Cables run up the outside of a robot's lower arm and need a guard against knocks and snagging. The arm offers three milled pads in one plane, 290 mm apart along the arm, each with two M6 threads 152 mm apart. Take the middle of that pattern as the datum.

A clamp 380 mm below the middle holds the bundle, 31 mm thick, with its centre 12 mm above the pads. Two clamps 350 mm above the middle each hold a 27 mm bundle, 22 mm to either side, 25 mm above the pads. In between, these bundles rise to about 28 mm, and a third line dives into the arm. The clamps themselves stay uncovered, so that they can be reached.

The arm swings at up to 90°/s in a dusty hall. We fit 200 a year, and mechanics will take the guard off to change cables.

A hat-shaped channel does this with one sheet and four bends. I cut it by laser from 2 mm DC01, bend it on the brake and powder coat it. A pressed cover would need a tool that 200 a year cannot repay.

Inside it is 116 mm wide and 56 mm high above the pads. The highest bundle reaches 28 + 13.5 = 41.5 mm, so about 14 mm stay free for cables that shift as the arm moves. Sideways there are 22 mm beyond the outer bundles.

It is 620 mm long, which covers all three pads and ends short of the clamps. The flanges bring the width to 172 mm and leave room for the screw heads beside the walls. The six holes are slots of 7 x 14 mm along the channel, so the spacing of the rows need not be exact. Six screws uncover the whole run.

CAD program (CadQuery, mm):

```python
"""Hose channel."""

import cadquery as cq


def grid(xs, ys):
    return [(x, y) for x in xs for y in ys]


THICKNESS = 2
CHANNEL_LENGTH = 620
CHANNEL = [(-86, 0), (-58, 0), (-58, 56), (58, 56), (58, 0), (86, 0)]
CHANNEL_TOP = [(86, 2), (60, 2), (60, 58), (-60, 58), (-60, 2), (-86, 2)]
CHANNEL_BOLTS = grid((-76, 76), (-290, 0, 290))
CHANNEL_SLOT = (7, 14)

# A bent sheet: its section (x, z), drawn out along y
channel = (
    cq.Workplane("XZ")
    .polyline(CHANNEL + CHANNEL_TOP)
    .close()
    .extrude(CHANNEL_LENGTH / 2, both=True)
)

# Inside of the bends, then outside
channel = (
    channel.edges("|Y")
    .filter(lambda e: abs(e.Center().x) < 61 and 1 < e.Center().z < 57)
    .fillet(THICKNESS)
)
channel = (
    channel.edges("|Y")
    .filter(lambda e: abs(e.Center().x) < 61 and not 1 < e.Center().z < 57)
    .fillet(2 * THICKNESS)
)

width, length = CHANNEL_SLOT
slots = (
    cq.Workplane("XY")
    .pushPoints(CHANNEL_BOLTS)
    .slot2D(length, width, 90)
    .extrude(THICKNESS)
)

result = channel.cut(slots)
```
